- Sets the hip width of a walking exoskeleton: each hip drive moves 25 mm in or out from its middle setting and is then clamped.
- Datum: y from the frame's middle plane, z from the channel's centre line, x rearward from the channel's floor.
- Pelvic beam: channel 44.15 mm high and 12 mm deep, out to y 165. M8 threads in its floor at y 85 and 140, z 0.
- Hip bracket, in the middle setting: recess 20.1 mm wide from the channel's floor, bottom at y 195. M8 screws come inward through it at x 10, z ±12.
- The opposite hip has the same part, turned over, so neither may cross y 0 at the narrowest setting.
- Hip torque: 104 N m about the y axis.
- The therapist must be able to read the setting.
- 200 a year.

Both clamp screws sit on the centre line, so the torque pries over half the slide's height: 104 / 0.022 = 4.7 kN, shared by two M8 screws. A full 44 mm height in the channel keeps that low. The bar is milled from 7075-T6 and hard anodised, as it slides on aluminium.

It is 168 mm long. At the narrowest setting it stops 2 mm short of the middle plane; at the widest 113 mm still lie in the channel.

One 8.5 mm slot takes both screws, and its ends stop the travel. A pocket 11 mm deep on the channel side leaves a 9 mm web under the screw heads and saves about 95 g. The outer 26 mm stay solid for M8 threads 18 mm deep. Ticks every 10 mm on the rear face show the width.

The model, in CadQuery:

```python
"""Width slide, in the middle setting. Here x runs forward and the channel's floor lies at x -116; y and z are as in the brief."""

import cadquery as cq

PITCH = {2.5: 0.45, 3: 0.5, 4: 0.7, 5: 0.8, 6: 1, 8: 1.25}
TAP_DRILL = {2.5: 2.05, 3: 2.5, 4: 3.3, 5: 4.2, 6: 5, 8: 6.8}
LEG_Y = 235
WIDTH_RANGE = (210, 260)
MOUNT_PAD_Y = 30
TICK = (1.3, 0.9)
TICK_PITCH = 10
SLIDE_X, SLIDE_H, SLIDE_L, SLIDE_SINK, SLIDE_SCREW_Z, WIDTH_SCREWS_Y = (-136, -116), 44, 168, 2, 12, (85, 140)
BRACKET_T = 12


def tapped(body, plane, points, d, depth):
    """Cuts tapped holes along the plane's normal, with the tap drill running on two pitches deeper."""
    drill = cq.Workplane(plane).pushPoints(points).circle(TAP_DRILL[d] / 2).extrude(depth + 2 * PITCH[d])
    thread = cq.Workplane(plane).pushPoints(points).circle(d / 2).extrude(depth)
    return body.cut(drill).cut(thread)


BRACKET_Y = LEG_Y - MOUNT_PAD_Y - BRACKET_T

end, travel = BRACKET_Y + SLIDE_SINK, [y - LEG_Y for y in WIDTH_RANGE]
thickness = SLIDE_X[1] - SLIDE_X[0]

slide = cq.Workplane("YZ", origin=(SLIDE_X[0], end - SLIDE_L / 2, 0)).rect(SLIDE_L, SLIDE_H).extrude(thickness)

slot_y = (WIDTH_SCREWS_Y[0] - travel[1] + 0.2, WIDTH_SCREWS_Y[1] - travel[0] - 0.2)
slot = (
    cq.Workplane("YZ", origin=(SLIDE_X[0], sum(slot_y) / 2, 0))
    .slot2D(slot_y[1] - slot_y[0] + 8.5, 8.5)
    .extrude(thickness)
)

pocket_y = (end - SLIDE_L + 6, end - 26)
pocket = (
    cq.Workplane("YZ", origin=(SLIDE_X[0] + 9, sum(pocket_y) / 2, 0))
    .rect(pocket_y[1] - pocket_y[0], SLIDE_H - 14)
    .extrude(thickness - 9)
    .edges("|X")
    .fillet(9)
)

ticks = (
    cq.Workplane("YZ", origin=(SLIDE_X[0], WIDTH_SCREWS_Y[1] + sum(travel) / 2, 0))
    .rarray(TICK_PITCH, SLIDE_H - 4, (travel[1] - travel[0]) // TICK_PITCH + 1, 2)
    .box(TICK[0], 14, 0.3, centered=(True, True, False))
    .edges("|X")
    .fillet(0.64)
)

slide = slide.cut(slot).cut(pocket).cut(ticks)

screw_plane = cq.Plane(origin=(sum(SLIDE_X) / 2, end, 0), xDir=(1, 0, 0), normal=(0, -1, 0))
slide = tapped(slide, screw_plane, [(0, -SLIDE_SCREW_Z), (0, SLIDE_SCREW_Z)], 8, 18)

result = slide
```
